- Keeps a lift cylinder's rod eye on the free end of a boom's pin.
- Measured along the pin from the boom's middle: the eye ends at 289 mm, shims and play reach to 292, and the pin ends at 334.
- Pin: 69.85 mm in diameter, with a 17 mm cross hole at 312.
- Available bolt: M16 × 120 with a lock nut about 19 mm high and 24 across flats.
- Load: only the eye's sideways push. The cylinder's main force goes into the pin further in.
- Fitters must be able to take it off on site to change the cylinder.
- Outdoors, near falling rock.
- 120 a year.

This is a stop ring that has to come off again, so it slides on the pin and a cross bolt holds it. S355 is enough for a sideways push.

I turn it from thick tube, 110 outside and 70 inside. It is 40 long, from 292 to 332, which puts the 17 mm bolt hole in its middle and leaves 2 mm of pin showing. The hole goes through both walls, so the bolt passes collar and pin together and works in double shear.

A bolt head on a round surface would rock and loosen. Two flats, 96 apart, seat head and nut. They leave 120 − 96 = 24 mm of bolt, enough for the 19 mm lock nut and some thread beyond it. The wall is still 13 mm thick at the flats. Edges have 1 mm chamfers, so that the collar starts easily on the pin.

The part in build123d (millimetres):

```python
"""End collar. Loose on the knee pin, outside the lift rod's eye.
Z runs outward along the pin from the collar's inner face, which lies 292 from the boom's middle."""

from build123d import *

big_pin = 70
collar_wall = 20
collar_length = 40
collar_flats = 96
keeper_hole = 17
lead_in = 1
UP = (Align.CENTER, Align.CENTER, Align.MIN)


def section(profile):
    """The half section (r, z) of a round piece."""
    with BuildSketch(Plane.XZ) as sketch:
        Polygon(*profile, align=None)
    return sketch.sketch


def axis_at(point, direction):
    return Plane(origin=point, z_dir=direction).location


def drill(at, direction, d, depth):
    with Locations(axis_at(at, direction)):
        Cylinder(d / 2, depth, align=UP, mode=Mode.SUBTRACT)


def sleeve_profile(outer, inner, length, mouth=lead_in):
    big, small = outer / 2, inner / 2
    return [(small + mouth, 0), (big - lead_in, 0), (big, lead_in), (big, length - lead_in), (big - lead_in, length), (small + mouth, length),
            (small, length - mouth), (small, mouth)]


d = big_pin

with BuildPart() as part:
    revolve(section(sleeve_profile(d + 2 * collar_wall, d, collar_length)), Axis.Z)
    Box(collar_flats, 2 * d, collar_length, align=UP, mode=Mode.INTERSECT)
    drill((d, 0, collar_length / 2), (-1, 0, 0), keeper_hole, 2 * d)

result = part.part
```
